A survey drone lands on two tubular skids, each held under two sprung legs. This part joins a leg to its skid.

- The leg ends in a flat foot, 50 mm wide along the skid and 6 mm thick, with two M5 screws 28 mm apart. They come from above and reach 8 mm below the foot.
- The skid is a carbon tube, 25 mm outside, centred 23.5 mm below the foot's underside. It must not be drilled.
- A hard landing brings 1,000 N upward, with up to 500 N sideways from friction.
- Stones and hard ground must not reach the tube here.
- The legs must come off for service, again and again.
- 240 a year.

Because the tube may not be drilled, the shoe wraps it completely and is bonded on. The bore is 25.2 mm, for an even film of glue. At 50 mm long it supports the full width of the foot, and 1,000 N over 25 × 50 mm is only 0.8 MPa.

The ring round the tube is 31 mm across. Its 2.9 mm wall is the lowest point, so the shoe meets the ground and not the carbon.

A neck, 20 mm wide, rises to the foot. It has two 6 mm holes, 9.5 mm deep, for knurled M5 inserts, since threads cut in nylon would wear with repeated service. The holes stop 1.4 mm above the bore and keep 7 mm of material on either side.

Nylon powder printing suits a few hundred small, tough pieces a year and needs no mould.

The model, in build123d:

```python
"""Skid shoe. x runs along the skid from the shoe's middle, z up from its lowest point; the foot's underside lies at z = 39."""

from build123d import *

FIT = 0.2
SKID_D = 25
BOW_FOOT_W = 50
SHOE_WALL, SHOE_TOP, SHOE_BOLTS = 3, 39, 28
SKID_Z = SKID_D / 2 + SHOE_WALL
HIGH = (Align.CENTER, Align.CENTER, Align.MAX)
CUT = Mode.SUBTRACT


def holes(d, places, depth, above=0.0):
    """Holes along -z of each place, starting that far above it."""
    with Locations(*[place * Pos(0, 0, above) for place in places]):
        Cylinder(d / 2, depth + above, align=HIGH, mode=CUT)


with BuildPart() as part:
    with BuildSketch(Plane.YZ):
        with Locations((0, SKID_Z)):
            Circle(SKID_Z)
        with Locations((0, SHOE_TOP)):
            Rectangle(20, SHOE_TOP - SKID_Z, align=(Align.CENTER, Align.MAX))
        with Locations((0, SKID_Z)):
            Circle((SKID_D + FIT) / 2, mode=CUT)
    extrude(amount=BOW_FOOT_W / 2, both=True)
    holes(6, [Pos(side * SHOE_BOLTS / 2, 0, SHOE_TOP) for side in (1, -1)], 9.5)  # M5 inserts

result = part.part
```
